This is the upper plate of a small racing quadcopter. It clamps four diagonal arms from above and carries the electronics. Positions are in mm from the craft's centre, x to the rear.

- Eight M3 bolts come from below: four at (±15.25, ±15.25) and four at (±25.9, ±25.9). Nobody can hold a nut from above once the electronics are on.
- Camera pod in front: made for round-ended slots, 9 mm long in x and 2 mm wide, at (-31.6, ±11), and 3 mm holes at (-29.6, ±15).
- Rear fittings: made for round-ended slots, 4 x 2 mm, at (29.7, ±12.4), slanted 55° to x and converging to the rear, and 3 mm holes at (37.3, ±11).
- Two battery leads, 3.6 mm thick, leave to the rear along the middle and must be tied down.
- The circuit board above wants air from below. The arms are 5 mm thick and their roots meet round the centre, 0.2 mm apart; a lower plate with no air hole covers them from below.
- Bending across the middle (x = 0): 0.79 N·m.
- It should not shadow radio antennas. 300 a year.

Antennas rule out a conducting sheet, so the plate is phenolic laminate, routed in one set-up. It is 2 mm thick.

The bolts need captive threads. The eight holes are 4.2 mm, for knurled press nuts put in from above, so that tightening pulls their flanges onto the plate. Ears of 5 mm radius leave 2.9 mm round the outer holes.

At x = 0 the plate is 37.4 mm wide, less a 12 mm air hole under the board. The stress there is 790 / (25.4 × 2² / 6) = 47 MPa, against about 100 MPa for the laminate.

The slots for the pod and the rear fittings are 2 mm wide, which calls for a cutter of 1.5 mm. Two cross slots, 3 mm wide, at x = 29.2 and 37 take cable ties for the battery leads. There is also a flat triangular window in front and a chevron window behind. By itself the air hole brings the board almost no air: the arm roots and the lower plate shut it in, and four slits of 0.2 x 5 mm, 4 mm² in all, feed a hole of 113 mm². So the plate has two more round-ended slots, 10 mm long in y and 6 mm wide, at (±14, 0), where the gap between the plates is open to the front and rear. They give 105 mm² and leave 31 mm of plate across, more than the 25.4 mm at x = 0. The cooling is still to be tested.

The model, in build123d:

```python
"""Main plate."""

import math
from build123d import *

ARM_ANGLES = (45, 135, 225, 315)  # rear right, front right, front left, rear left
STACK = 30.5  # standard flight stack: four M3 on a 30.5 mm square
STACK_REACH = STACK / math.sqrt(2)
BOLT_REACH = 36.6
PLATE_T = 2
EAR_R = 5
SIDE_Y, SIDE_R = 18.7, 18.5
TAIL_HOLE = (37.3, 11)
TAIL_CORNERS = [(*TAIL_HOLE, 3.3), (34.7, 19.8, -3)]
NOSE_CORNERS = [(-34.5, 20, -2), (-35, 14.8, 3), (-35, 9.3, 3), (-32.3, 2.8, -3)]
NOSE_HOLE = (-29.6, 15)
POD_HOLE_D = 3
TAB_SLOT_AT, TAB_SLOT_L, SLOT_W = (-31.6, 11), 9, 2
TAIL_SLOT_AT, TAIL_SLOT_L, TAIL_SLOT_ANGLE = (29.7, 12.4), 4, 55
TIE_SLOTS, TIE_SLOT_W = ((29.2, 14), (37, 12)), 3  # (x, length)
NOSE_WINDOW = [(-24.1, 8.7, 1.1), (-24.1, -8.7, 1.1), (-22.5, 0, 2)]
TAIL_WINDOW_TIP, TAIL_WINDOW_X, TAIL_WINDOW_R = (24.2, 8.5), 21.3, 1.3
VENT_D = 12  # under the board
AIR_SLOT_X, AIR_SLOT_L, AIR_SLOT_W = 14, 10, 6  # between the arms, where the gap under the plate is open to front and rear
NUT_HOLE_D = 4.2


def polar(reach, angle, x=0):
    return x + reach * math.cos(math.radians(angle)), reach * math.sin(math.radians(angle))


def mirrored(corners):
    """The other side of an outline that is symmetric about X."""
    return [(x, -y, r) for x, y, r in reversed(corners)]


def outline(corners):
    """A face bounded by arcs (x, y, radius) and their common tangents, anticlockwise. A hollow arc has a negative radius, a sharp corner none."""
    sides = []
    for (x0, y0, r0), (x1, y1, r1) in zip(corners, corners[1:] + corners[:1]):
        heading = math.atan2(y1 - y0, x1 - x0) + math.asin((r0 - r1) / math.hypot(x1 - x0, y1 - y0))
        out = Vector(math.sin(heading), -math.cos(heading))
        sides.append((Vector(x0, y0) + out * r0, Vector(x1, y1) + out * r1))
    edges = []
    for (start, end), (after, _) in zip(sides, sides[1:] + sides[:1]):
        edges.append(Edge.make_line(start, end))
        if (after - end).length > 1e-6:
            edges.append(Edge.make_tangent_arc(end, end - start, after))
    return Face(Wire(edges))


def bolt_places():
    return [polar(reach, angle) for reach in (BOLT_REACH, STACK_REACH) for angle in ARM_ANGLES]


def both_sides(x, y):
    return (x, y), (x, -y)


side = [*TAIL_CORNERS, (*polar(BOLT_REACH, 45), EAR_R), (0, SIDE_Y + SIDE_R, -SIDE_R), (*polar(BOLT_REACH, 135), EAR_R), *NOSE_CORNERS]
upper_tip, lower_tip = both_sides(*TAIL_WINDOW_TIP)
bend_r = 2 * TAIL_WINDOW_R
chevron = [(*upper_tip, TAIL_WINDOW_R), (TAIL_WINDOW_X + 2 * bend_r, 0, 2 * bend_r + TAIL_WINDOW_R), (*lower_tip, TAIL_WINDOW_R), (TAIL_WINDOW_X + 2 * bend_r, 0, TAIL_WINDOW_R - 2 * bend_r)]
with BuildPart() as plate:
    with BuildSketch():
        add(outline(side + mirrored(side)))
        add(outline(NOSE_WINDOW), mode=Mode.SUBTRACT)
        add(outline(chevron), mode=Mode.SUBTRACT)
        Circle(VENT_D / 2, mode=Mode.SUBTRACT)
        with Locations((AIR_SLOT_X, 0), (-AIR_SLOT_X, 0)):
            SlotOverall(AIR_SLOT_L, AIR_SLOT_W, rotation=90, mode=Mode.SUBTRACT)
        with Locations(*both_sides(*TAB_SLOT_AT)):
            SlotOverall(TAB_SLOT_L, SLOT_W, mode=Mode.SUBTRACT)
        for at, way in zip(both_sides(*TAIL_SLOT_AT), (-1, 1)):
            with Locations(at):
                SlotOverall(TAIL_SLOT_L, SLOT_W, rotation=way * TAIL_SLOT_ANGLE, mode=Mode.SUBTRACT)
        for x, length in TIE_SLOTS:
            with Locations((x, 0)):
                SlotOverall(length, TIE_SLOT_W, rotation=90, mode=Mode.SUBTRACT)
    extrude(amount=PLATE_T)
    with Locations(*bolt_places()):
        Hole(NUT_HOLE_D / 2)
    with Locations(*both_sides(*NOSE_HOLE), *both_sides(*TAIL_HOLE)):
        Hole(POD_HOLE_D / 2)

result = plate.part
```
